At the foot of a hoist column a chain turns round an idler that stands partly out of the column's flank. Fingers must be kept from the place where the chain runs on.

1. Datum: the column's flank, and the top of the steel floor plate.
2. Idler axis 130 mm above the plate. The chain passes under it and reaches 31 mm out of the flank; it runs on level with the axis. The idler's teeth reach 212 mm up.
3. One strand rises 20 mm outside the flank and must leave freely upward.
4. The chain is 33 mm wide. Its middle lies 40 mm from the column's inner face.
5. The opening in the flank starts 4 mm from that inner face, is 66 mm wide and reaches 248 mm above the plate. Those 4 mm are the edge of the column's back plate, which lies 2 mm behind the flank's face.
6. A carriage's chain end comes down to 255 mm above the plate; stay below 250 mm.
7. No working load beyond a knock from a foot.
8. 80 a year.

The guard has to close three sides, and the top but for the strand's way out. A U folded from 3 mm S235 closes the sides with two bends, and a flat lid of the same sheet, welded on its rim, closes the top. Its edges can be welded to the floor plate, to the flank and, across a 2 mm gap, to the edge of the column's back plate.

It is 40 mm deep, so 37 mm inside, which leaves 6 mm beyond the chain's outermost point. The 80 mm width puts the chain in the middle, so that one piece serves either hand; it covers the 66 mm opening and laps 10 mm onto the flank for a weld. Inside, 74 mm leave ample room beside a 33 mm chain.

The U is 243 mm high, and the lid brings it to 246 mm. The lid lies 31 mm above the idler's teeth and 113 mm above the run-on point, and stays 9 mm under the carriage's lowest point. It ends 2 mm below the top of the flank's opening, because a cable duct starts there on two of the columns.

Lid and height are there for the fingers. An open top leaves over 20 mm free on each side of the chain, and a U of 228 mm, which clears the teeth too, leaves 20 mm of the flank's opening free above its rim. Either way a finger reaches the run-on point from above. The lid's slot for the strand is 41 mm across the chain and 28 mm deep, its middle 20 mm from the flank. That leaves 4 mm on each side of the chain, and 3 mm before and behind it. With the chain pushed aside, 8 mm are open; ISO 13857 asks for 20 mm behind such a slot, and the teeth begin 31 mm below the lid.

The model, in build123d:

```python
"""Idler shroud.

It stands on the floor plate, z = 0. Its outer face lies on y = 0, and the column's flank at y = 40.
"""

from build123d import *

Z = Vector(0, 0, 1)
SHROUD = (80, 40, 243, 3)  # round the idlers that stand out of the columns: wide, deep, high under its lid, thick
STRAND_SLOT, STRAND = (41, 28), 20  # the lid's slot: across the chain, deep; the strand's middle from the flank


def folded_section(outside, t, plane=Plane.XY):
    """Sheet of thickness t, bent square with an inner radius of t; its outside follows the points, turning left."""
    points = [Vector(*p) for p in outside]
    lefts = [Z.cross(b - a).normalized() * t for a, b in zip(points, points[1:])]
    inside = [points[0] + lefts[0], *(p + a + b for p, a, b in zip(points[1:], lefts, lefts[1:])), points[-1] + lefts[-1]]
    with BuildSketch(plane) as s:
        Polygon(*points, *reversed(inside), align=None)
        for bends, radius in ((inside[1:-1], t), (points[1:-1], 2 * t)):
            fillet([s.vertices().sort_by_distance(bend)[0] for bend in bends], radius)
    return s.sketch


def u_section(w, depth, t, plane=Plane.XY):
    return folded_section([(-w / 2, depth), (-w / 2, 0), (w / 2, 0), (w / 2, depth)], t, plane)


wide, deep, high, t = SHROUD
with BuildPart() as p:
    extrude(u_section(wide, deep, t), high)
    with BuildSketch(Plane.XY.offset(high)) as lid:
        Rectangle(wide, deep, align=(Align.CENTER, Align.MIN))
        fillet(lid.vertices().sort_by(Axis.Y)[:2], 2 * t)  # follows the bends under it
        with Locations((0, deep - STRAND)):
            Rectangle(*STRAND_SLOT, mode=Mode.SUBTRACT)
    extrude(amount=t)

result = p.part
```
